Refrigerator shelves hang on rails that must be moved up or down by hand, and this part holds one end of each rail. It is fixed to the chamber's flat 0.6 mm stainless side wall, is at most 700 mm long, and presents a front face 8 mm from the wall. Each rail has a tongue 10.9 mm high and about 8 mm long, 1.5 mm thick, lying 1.2 to 2.7 mm behind the rail's back; it enters from the front, slides lengthwise and then drops to lock, and carries up to 260 N. The wall is wiped with ethanol and rinsed. One design has to serve both side walls, in a quantity of 16,000 a year.

The tongue needs a window to enter, a space behind to slide in, and a seat to drop into. A hat section gives all three. Its 24 mm face stands 8 mm off the wall, which leaves 7 mm behind the 1 mm sheet, and two feet reaching 10 mm outward take the spot welds.

Each slot has a window 10 mm wide and 12 mm high, with a notch 4.5 mm wide and 4 mm deep below one side. The tongue passes the window and drops into the notch, so a knock along the rail cannot free it. Its sloping root bears on about 2.1 × 1 mm: 260 N gives 124 MPa, which stainless steel 304 bears.

There are 25 slots at 27 mm pitch over 690 mm, with 11 mm of metal between them. The section is the same throughout, so at 16,000 a year the strip is slotted flat and then roll formed. Polishing takes off the burrs. Turned about, the same piece fits the other wall.

CAD program (build123d, mm):

```python
"""Upright, lying along x with its top end at x = 690; its front face is at z = 0 and its feet meet the wall at z = 8."""

from collections import namedtuple
from build123d import *

BEND = 1
UPRIGHT_L, UPRIGHT_W, UPRIGHT_H, UPRIGHT_T = 690, 24, 8, 1
SLOTS = 25
PITCH = 27
SLOT_L = 12
SLOT_W = 10
NOTCH_AT, NOTCH_L, NOTCH_W = -10, 4, 4.5  # each slot's bayonet notch
CUT = Mode.SUBTRACT
Flange = namedtuple("Flange", "height foot span radius", defaults=(0, None, None))


def block(x0, x1, y0, y1, z0, z1, mode=Mode.ADD):
    with Locations((x0, y0, z0)):
        Box(x1 - x0, y1 - y0, z1 - z0, align=Align.MIN, mode=mode)


def section(middle, t, r):
    """Cross-section of a folded sheet along its middle line."""
    with BuildSketch() as s:
        with BuildLine():
            FilletPolyline(*middle, radius=r + t / 2)
        trace(line_width=t)
    return s.sketch


def folded(plane, size, t, r=BEND, **flanges):
    """A sheet on a plane, within its outside size (x0, x1, y0, y1), with flanges to the west, east, south or north."""
    ways = {"west": (-1, 0), "east": (1, 0), "south": (0, -1), "north": (0, 1)}
    back = {side: (f.radius or r) + t for side, f in flanges.items()}
    flat = [edge - sum(ways[side]) * back.get(side, 0) for edge, side in zip(size, ways)]
    with BuildPart() as p:
        block(*flat, 0, t)
        for edge, (side, (i, j)) in zip(size, ways.items()):
            if f := flanges.get(side):
                a, b = f.span or (flat[2:] if i else flat[:2])
                tip = f.height if f.height > 0 else f.height + t
                knee = tip - t / 2 if f.height > 0 else tip + t / 2
                leg = [(-t / 2, knee), (f.foot, knee)] if f.foot else [(-t / 2, tip)]
                with BuildSketch(Plane((edge, (a + b) / 2) if i else ((a + b) / 2, edge), (i, j, 0), (j, -i, 0))):
                    add(section([(-back[side] - 1, t / 2), (-t / 2, t / 2), *leg], t, f.radius or r))
                extrude(amount=(b - a) / 2, both=True)
    return plane.location * p.part


SLOT = [(NOTCH_AT + x, y - SLOT_W / 2) for x, y in (
    (0, 0), (NOTCH_L + SLOT_L, 0), (NOTCH_L + SLOT_L, SLOT_W), (NOTCH_L, SLOT_W), (NOTCH_L, NOTCH_W), (0, NOTCH_W))]
SLOT_ROW = [UPRIGHT_L / 2 + (k - SLOTS // 2) * PITCH for k in range(SLOTS)]

leg = Flange(UPRIGHT_H, foot=10)
with BuildPart() as p:
    add(folded(Plane.XY, (0, UPRIGHT_L, -UPRIGHT_W / 2, UPRIGHT_W / 2), UPRIGHT_T, south=leg, north=leg))
    with BuildSketch(), Locations(*[(x, 0) for x in SLOT_ROW]):
        Polygon(*SLOT, align=None)
    extrude(amount=UPRIGHT_T, mode=CUT)

result = p.part
```
